On each side of a mower, the front track idler turns in a sliding fork, and this is one of the fork's two side members. From the idler's 20 mm axle as datum, a 12.7 mm cross plate joins the pair between 164 and 177 mm to the rear, from 24 to 100 mm above the axle; a 22 mm tie bar crosses below, 175 mm behind and 27 mm under the axle. The pair's inner faces are 104.3 mm apart and the fork slides in a channel 121.3 mm wide inside, while the track wraps the idler at 85 mm radius. The track pulls the axle rearward with 6.1 kN, 13° upward, and a side slope pushes it sideways with 670 N, in mud and stones; 1,200 are needed yearly.

The channel leaves 8.5 mm beside each inner face. A plate of 6.35 mm uses most of that and keeps about 2 mm free for sliding. It is S235, laser-cut, because a flat outline with one hole needs nothing more; the 20.5 mm hole lets the axle pass.

The sideways push governs. Clamped by axle and cross plate, each cheek takes 335 N × 82 mm = 27 N m across its thickness. Across the axle hole about 66 mm of height are left, with a modulus of 445 mm³, so the stress is 62 MPa. The track's pull, in the plate's own plane, adds little.

The outline climbs from the low axle to the high cross plate. It ends 31 mm ahead of the axle, well inside the track's wrap, and its lower edge passes 28 mm over the tie bar in this position. At the rear it runs 8 mm past the cross plate, leaving a ledge for the weld.

The part in build123d (millimetres):

```python
"""Fork cheek. y runs to the rear and z up from the ground; the idler's axle is not the origin but lies at y = -377, z = 116."""

import math
from build123d import *

PLATE = 6.35
CLEAR = {3: 3.4, 4: 4.5, 5: 5.5, 6: 6.6, 8: 9, 10: 11, 12: 13.5, 20: 20.5}
TREAD = 17
CARCASS = 14
RUN_Z = TREAD + CARCASS
IDLER_D = 170
IDLER = (-377, RUN_Z + IDLER_D / 2)
FORK_Y = -200
FORK_CHEEK = [(FORK_Y + 8, 218), (-250, 218), (-345, 160), (-408, 150), (-408, 75), (-350, 62), (-262, 120), (FORK_Y + 8, 130)]


def rounded(points, radii=0, close=True):
    """A line through points, its corners rounded by one radius or by one each."""
    points = [Vector(p) for p in points]
    radii = radii if isinstance(radii, (list, tuple)) else [radii] * len(points)
    corners = []
    for k, (p, r) in enumerate(zip(points, radii)):
        if not r or not close and k in (0, len(points) - 1):
            corners.append((p,))
            continue
        a, b = (points[k - 1] - p).normalized(), (points[(k + 1) % len(points)] - p).normalized()
        half = math.radians(a.get_angle(b)) / 2
        corners.append((p + a * r / math.tan(half), p + (a + b).normalized() * (r / math.sin(half) - r), p + b * r / math.tan(half)))
    edges = []
    for k, corner in enumerate(corners):
        if len(corner) == 3:
            edges.append(Edge.make_three_point_arc(*corner))
        if close or k < len(corners) - 1:
            edges.append(Edge.make_line(corner[-1], corners[(k + 1) % len(corners)][0]))
    return Wire(edges)


def outline(points, radii=0):
    return Face(rounded(points, radii))


def holes(d, spots):
    """Round holes, to take from a sketch."""
    return [Face(Wire.make_circle(d / 2, Plane((u, v, 0)))) for u, v in spots]


with BuildPart() as part:
    with BuildSketch(Plane.YZ):
        add(outline(FORK_CHEEK, [5, 20, 20, 20, 20, 20, 20, 5]))
        add(holes(CLEAR[20], [IDLER]), mode=Mode.SUBTRACT)
    extrude(amount=PLATE / 2, both=True)

result = part.part
```
